Laboratories freeze, pipette and spin samples in this single-use 96-well plate. Heights are from its foot.

- Nests and grippers: base 127.76 x 85.48 mm; ledges 7.62 mm high on the long sides and 2.41 mm on the short, at least 1.27 mm wide.
- Pipettes: 8 x 12 wells at 9 mm, A1 14.38 mm from the left edge and 11.24 mm from the back.
- Seals: film at 14.35 mm, or mat plugs for 8.4 mm round bores.
- Each well holds 0.45 mL, at least 1 mm below the film, and drains to its centre.
- Film-sealed plates stack without touching the film.
- Spinning puts 18 N of liquid on each well; the carrier's floor is level with the foot and can take a rubber pad.
- -80 °C in use; 121 °C empty; ethanol and bleach.
- 500,000 a year.

At a 9 mm pitch, 8.4 mm bores leave about 0.6 mm between them, so neighbouring wells must share one wall. Injection moulding forms that wall directly, and clear medical polypropylene takes the autoclave and the bleach.

A 100° cone under each bore gives 0.53 mL to the brim, so 0.45 mL stands 1.4 mm below the film. With a 60° cone the well would hold only about 0.44 mL. Rims 0.5 mm above the deck carry the seal.

Eighteen ribs, 0.7 mm at the deck and 0.47 mm at their ends, tie the well block to the outer wall. They stop 0.8 mm above the foot and land on the raised border of the plate beneath. The cones, 1.9 mm above the foot, then clear its film by 0.9 mm.

In a centrifuge the block sags until the inner cones land. With a 1.5 mm rubber pad they land after 0.4 mm; on a bare floor the ribs may take a set.

CAD program (build123d, mm):

```python
"""Plate."""

from math import radians, tan
from build123d import *

BASE_L, BASE_W, BASE_R = 127.76, 85.48, 3.2  # ANSI/SLAS 1-2004 footprint, for nests and carriers
HEIGHT = 14.35  # ANSI/SLAS 2-2004, over the rims
LOW_FLANGE, TALL_FLANGE = 2.41, 7.62  # ANSI/SLAS 3-2004 dual flange: short sides, long sides
BODY_L, BODY_W = 123, 81  # the skirt, measured at the level of the foot; an SBS lid goes over it
CORNER_CUT = 8.2  # at H1 and H12
CORNER_R, INSIDE_R, EDGE_R = 0.8, 0.6, 0.3  # upright corners outside and inside, upper edges
DRAFT = 1
WALL = 0.8  # flanges and skirt, and the deck
END_WALL = 1  # the skirt's short sides, whose lower edges stand on the border of the plate beneath
RIM_H = 0.5  # raised rims, for film or foil
STEP_DRAFT = 5  # rims, border and panels, beside the frosted faces
DECK = HEIGHT - RIM_H
BORDER_W, BORDER_H = 1.3, 0.3  # the next plate of a stack stands on the border
PANEL_L, PANEL_W, PANEL_DEPTH = 4.8, 18, 0.1  # two shallow panels beside column 12
PANEL_X, PANEL_Y = 57.4, 13.5
COLUMNS, ROWS, PITCH = 12, 8, 9  # ANSI/SLAS 4-2004: A1 lies 14.38 and 11.24 from the edges
MOUTH = 8.4  # takes the plugs of a round-well mat
LEAD_IN, FLARE = 0.5, 0.1  # depth and width; neighbours keep 0.4 of rim between them to seal on
WELL_WALL = 0.6
SHOULDER = 5.3  # height at which a tube's outside runs into its cone
SHOULDER_STEP = 0.2  # the joined tubes end this much lower, on a flat that parts the cones
CONE_ANGLE = 100  # included; the tips stand 1.9 above the foot
APEX_R, BLEND_R = 1, 0.8  # inside the cone's tip, and between cone and bore
CLEFT_R, ROOT_R = 0.5, 0.3  # where tubes meet inside the block; round its outside, and at the ribs' roots
RIB_ROOT, RIB_DRAFT = 0.7, 0.5  # at the deck; a rib tapers to just under 0.5 at its end
RIB_END = 0.8  # stacking face, above the foot: the ribs' ends and the underside of the low flanges
SIDE_START, END_START = 2, 3.5  # a rib's lower edge leaves the tubes this far outside the outer wells' centres
SIDE_RIBS = [k * PITCH for k in (-5, -3, -1, 1, 3, 5)]
END_RIBS = [k * PITCH for k in (-3, 0, 3)]
PAD_R, SIDE_RISE, END_RISE = 4.5, 0.6, 1.4  # ejector pads inside the base wall, which also guide in a stack
PAD_LIFT = 0.1  # pads stay off the floor, so that the plate stands on the wall alone
SIDE_PADS = SIDE_RIBS[:2] + SIDE_RIBS[-2:]
TOP = DECK + BORDER_H
LEAN = tan(radians(DRAFT))
BORDER_INSET = TOP * LEAN + BORDER_W
TUBE_R, TUBE_END = MOUTH / 2 - RIM_H * LEAN + WELL_WALL, SHOULDER - SHOULDER_STEP
FIELD_L, FIELD_W = (COLUMNS - 1) * PITCH, (ROWS - 1) * PITCH  # between the outer wells' centres
STANDING = (Align.CENTER, Align.CENTER, Align.MIN)


def skirt_plan(inset, ends=0):
    """The skirt's outline, with its two cut corners before row H; the short sides lie `ends` further in."""
    with BuildSketch() as plan:
        Rectangle(BODY_L - 2 * ends, BODY_W)
        chamfer(plan.vertices().group_by(Axis.Y)[0], CORNER_CUT - ends)
        offset(amount=-inset)
        fillet(plan.vertices(), INSIDE_R if inset else CORNER_R)
    return plan.sketch


def housing(inset, heights, ends=0):
    """Low flange, tall flange and skirt as one solid, `inset` inside their outer skin, up to their three heights."""
    with BuildSketch() as low:
        RectangleRounded(BASE_L - 2 * inset, BASE_W - 2 * inset, BASE_R - inset)
    with BuildSketch() as tall:
        RectangleRounded(BODY_L - 2 * (inset + ends), BASE_W - 2 * inset, INSIDE_R if inset else CORNER_R)
    with BuildPart() as body:
        for plan, height in zip((low.sketch, tall.sketch, skirt_plan(inset, ends)), heights):
            with BuildPart() as tier:
                extrude(plan, height, taper=DRAFT)
                fillet(tier.edges().group_by(Axis.Z)[-1], EDGE_R)
    return body.part


def well(skin):
    """The room in a well (skin 0), or the solid that reaches `skin` beyond it."""
    mouth = MOUTH / 2 + skin
    shoulder = SHOULDER + (WELL_WALL - skin) * tan(radians(CONE_ANGLE / 4))
    waist = mouth - (HEIGHT - shoulder) * LEAN
    apex = shoulder - waist / tan(radians(CONE_ANGLE / 2))
    with BuildPart() as cup:
        with BuildSketch(Plane.XZ) as section:
            Polygon((0, apex), (waist, shoulder), (mouth, HEIGHT), (-mouth, HEIGHT), (-waist, shoulder), align=None)
            fillet(section.vertices().sort_by(Axis.Y)[0], APEX_R + skin)
            if skin == 0:
                fillet(section.vertices().group_by(Axis.Y)[1], BLEND_R)
            split(bisect_by=Plane.YZ)
        revolve(axis=Axis.Z)
    return cup.part


def bore():
    """The room in a well, flared at its mouth."""
    with BuildPart() as room:
        add(well(0))
        split(bisect_by=Plane.XY.offset(HEIGHT - LEAD_IN), keep=Keep.BOTTOM)
        with Locations((0, 0, HEIGHT - LEAD_IN)):
            Cone(MOUTH / 2 - LEAD_IN * LEAN, MOUTH / 2 + FLARE, LEAD_IN, align=STANDING)
    return room.part


def cone_and_rim():
    """What a well has below its tube and above the deck."""
    with BuildPart() as ends:
        add(well(WELL_WALL))
        split(bisect_by=Plane.XY.offset(TUBE_END), keep=Keep.BOTTOM)
        with BuildSketch(Plane.XY.offset(DECK)):
            Circle(TUBE_R)
        extrude(amount=RIM_H, taper=STEP_DRAFT)
    return ends.part


def hang(plan, end):
    """A plan drawn from the deck down to the height `end`, with the ribs' draft."""
    with BuildPart() as drawn:
        extrude(plan, DECK - end, taper=RIB_DRAFT)
    return Location((0, 0, DECK), (180, 0, 0)) * drawn.part


def well_block():
    """The 96 tubes, which share their walls, as one block, and the ribs as far down as they run beside it."""
    with BuildSketch() as plan:
        Rectangle(FIELD_L, FIELD_W)
        with GridLocations(PITCH, PITCH, COLUMNS, ROWS):
            Circle(TUBE_R)
        with Locations([(x, 0) for x in SIDE_RIBS]):
            Rectangle(RIB_ROOT, BASE_W)
        with Locations([(0, y) for y in END_RIBS]):
            Rectangle(BASE_L, RIB_ROOT)
        fillet([v for v in plan.vertices() if abs(v.X) < BODY_L / 2 and abs(v.Y) < BODY_W / 2], ROOT_R)
    return hang(plan.sketch, TUBE_END)


def pocket():
    """The hollow between four tubes, up to the deck."""
    with BuildPart() as hollow:
        for z in TUBE_END, DECK - WALL:
            with BuildSketch(Plane.XY.offset(z)) as plan:
                Rectangle(PITCH, PITCH)
                with GridLocations(PITCH, PITCH, 2, 2):
                    Circle(TUBE_R - (DECK - z) * tan(radians(RIB_DRAFT)), mode=Mode.SUBTRACT)
                fillet(plan.vertices(), CLEFT_R)
        loft(ruled=True)
    return hollow.part


def rib_foot(start, body, base):
    """What a rib along +X has below the tubes: a straight falling edge, and a flat that stands on the border beneath."""
    knee, wall = body / 2 - BORDER_INSET, base / 2
    with BuildSketch() as plan:
        Rectangle(base, RIB_ROOT)
    with BuildPart() as blade:
        with BuildSketch(Plane.XZ):
            Polygon((start, TUBE_END), (knee, RIB_END), (wall, RIB_END), (wall, TUBE_END), align=None)
        extrude(amount=RIB_ROOT, both=True)
        add(hang(plan.sketch, 0), mode=Mode.INTERSECT)
    return blade.part


def underside():
    """Everything that stands inside the wall, trimmed to the wall's middle."""
    pads = [(x, side * (BASE_W / 2 - WALL - SIDE_RISE + PAD_R), PAD_LIFT) for x in SIDE_PADS for side in (-1, 1)]
    pads += [(side * (BASE_L / 2 - WALL - END_RISE + PAD_R), y, PAD_LIFT) for y in END_RIBS for side in (-1, 1)]
    with BuildPart() as inner:
        add(well_block())
        with Locations(pads):
            Cone(PAD_R, PAD_R + TALL_FLANGE * LEAN, TALL_FLANGE, align=STANDING)
        with Locations([Location((x, 0), turn) for x in SIDE_RIBS for turn in (90, -90)]):
            add(rib_foot(FIELD_W / 2 + SIDE_START, BODY_W, BASE_W))
        with Locations([Location((0, y), turn) for y in END_RIBS for turn in (0, 180)]):
            add(rib_foot(FIELD_L / 2 + END_START, BODY_L, BASE_L))
        add(housing(WALL / 2, [h - WALL / 2 for h in (LOW_FLANGE, TALL_FLANGE, DECK)]), mode=Mode.INTERSECT)
    return inner.part


with BuildPart() as plate:
    # Stepped shell, open below
    add(housing(0, (LOW_FLANGE, TALL_FLANGE, TOP)))
    add(housing(WALL, (RIB_END, TALL_FLANGE - WALL, DECK - WALL), END_WALL - WALL), mode=Mode.SUBTRACT)
    add(underside())
    # Deck, sunk inside its border, and its two panels
    with BuildSketch(Plane.XY.offset(TOP)):
        add(skirt_plan(BORDER_INSET))
    extrude(amount=-BORDER_H, taper=STEP_DRAFT, mode=Mode.SUBTRACT)
    with BuildSketch(Plane.XY.offset(DECK)):
        with Locations((PANEL_X, PANEL_Y), (PANEL_X, -PANEL_Y)):
            Rectangle(PANEL_L, PANEL_W)
    extrude(amount=-PANEL_DEPTH, taper=STEP_DRAFT, mode=Mode.SUBTRACT)
    # Wells: cones and rims, pockets between the tubes, bores
    with GridLocations(PITCH, PITCH, COLUMNS, ROWS):
        add(cone_and_rim())
    with GridLocations(PITCH, PITCH, COLUMNS - 1, ROWS - 1):
        add(pocket(), mode=Mode.SUBTRACT)
    with GridLocations(PITCH, PITCH, COLUMNS, ROWS):
        add(bore(), mode=Mode.SUBTRACT)

result = plate.part
```
